The end of an automatic screwdriver picks up M1.6 screws by suction, carries them and guides them into plastic housings.

Datum: underside of the holder, z = 0.

- The holder has a 10 mm socket, 6 mm deep, with an M3 set screw from the side.
- The bit runs through the middle. Its 4 mm shank ends at z = 2.5 at rest and z = -9.5 when extended. Below that it is 2 mm thick, with its tip at z = -40 at rest. It must start about 3 mm inside.
- An O-ring 3.8 x 1 mm seals the shank.
- Screw heads are 3.2 mm wide and may arrive slightly off centre.
- Vacuum is 0.8 bar, through an M5 elbow with a 3 mm stud and an 8 mm hexagon.
- Screw points lie up to 14 mm deep among ribs, so the lowest 20 mm must be under 6 mm wide.
- It touches steel screws all day. 300 a year.

Everything lies on one axis, so the nozzle is turned from bar. Stainless 303 cuts cleanly and does not rust in the airflow.

The tip is at z = -43, which puts the resting bit 3 mm inside. The last 29 mm is a tube of 4.8 mm. Its 2.7 mm bore leaves air room round the 2 mm bit. A head on that bore is held with 0.08 × π × 1.35² = 0.46 N.

The head sits in a pocket 3.3 mm wide and 1.3 mm deep. A cone opening to 4 mm leads it in and leaves a thin rim, which is where wear will show.

Above, a 4.4 mm bore down to z = -12 takes the descending shank, and a recess in the spigot's top holds the O-ring. The 14 mm body has a milled flat, 9.5 mm high, for the elbow's hexagon. Its M5 thread breaks into the bore.

The model, in OpenSCAD:

```openscad
// Nozzle. Its shoulder lies on z = 0, the tube below.

$fn = 96;
eps = 0.01;

// [diameter, length from the shoulder]
NOZZLE_SPIGOT = [10, 6];
NOZZLE_BODY = [14, 14];
NOZZLE_TUBE = [4.8, 43];
PORT_Z = -9.5;
PORT_FLAT = 5.5;
PORT_W = 10;
NOZZLE_PLAY = 0.03;

// inside the nozzle, for M1.6 heads of 3.2
SEAL_SEAT = [5.7, 1.3];
SHANK_BORE = [4.4, 12];
AIR_BORE = 2.7;
HEAD_SEAT = [3.3, 1.3];
SEAT_MOUTH = 4;

PITCH = 0.8;  // M5

spigot = NOZZLE_SPIGOT[0];
top = NOZZLE_SPIGOT[1];
body = NOZZLE_BODY[0];
low = NOZZLE_BODY[1];
tube = NOZZLE_TUBE[0];
tip = NOZZLE_TUBE[1];
r = (spigot - NOZZLE_PLAY) / 2;

// Height of a drill point.
function point(d) = d / 2 / tan(59);

// A blind tapped hole, up along z from its mouth.
module tapped(m, depth) {
    core = m - PITCH;
    deep = depth + 1.5 * PITCH + 0.2;
    rotate_extrude()
        polygon([
            [0, -eps], [m / 2, -eps], [m / 2, depth],
            [core / 2, depth], [core / 2, deep], [0, deep + point(core)]
        ]);
}

module outside() {
    rotate_extrude()
        polygon([
            [0, top], [r - 0.4, top], [r, top - 0.4], [r, 0],
            [body / 2, 0], [body / 2, 0.5 - low], [body / 2 - 0.5, -low],
            [tube / 2, -low], [tube / 2, 0.5 - tip], [tube / 2 - 0.1, -tip],
            [0, -tip]
        ]);
}

module bores() {
    // seal seat and shank bore
    rotate_extrude()
        polygon([
            [0, top + eps], [SEAL_SEAT[0] / 2, top + eps],
            [SEAL_SEAT[0] / 2, top - SEAL_SEAT[1]],
            [SHANK_BORE[0] / 2, top - SEAL_SEAT[1]],
            [SHANK_BORE[0] / 2, -SHANK_BORE[1]],
            [0, -SHANK_BORE[1] - point(SHANK_BORE[0])]
        ]);

    translate([0, 0, -tip - eps]) {
        cylinder(d = AIR_BORE, h = tip + eps);
        cylinder(d = HEAD_SEAT[0], h = HEAD_SEAT[1] + eps);
    }

    // leads the head in
    rotate_extrude()
        polygon([
            [0, -tip - eps], [SEAT_MOUTH / 2, -tip - eps], [SEAT_MOUTH / 2, -tip],
            [0, SEAT_MOUTH / 2 / tan(30) - tip]
        ]);
}

module port() {
    translate([-body, -body, PORT_Z - PORT_W / 2])
        cube([body - PORT_FLAT, 2 * body, PORT_W]);
    translate([-PORT_FLAT, 0, PORT_Z])
        rotate([0, 90, 0])
            tapped(5, 3.8);
}

difference() {
    outside();
    bores();
    port();
}
```
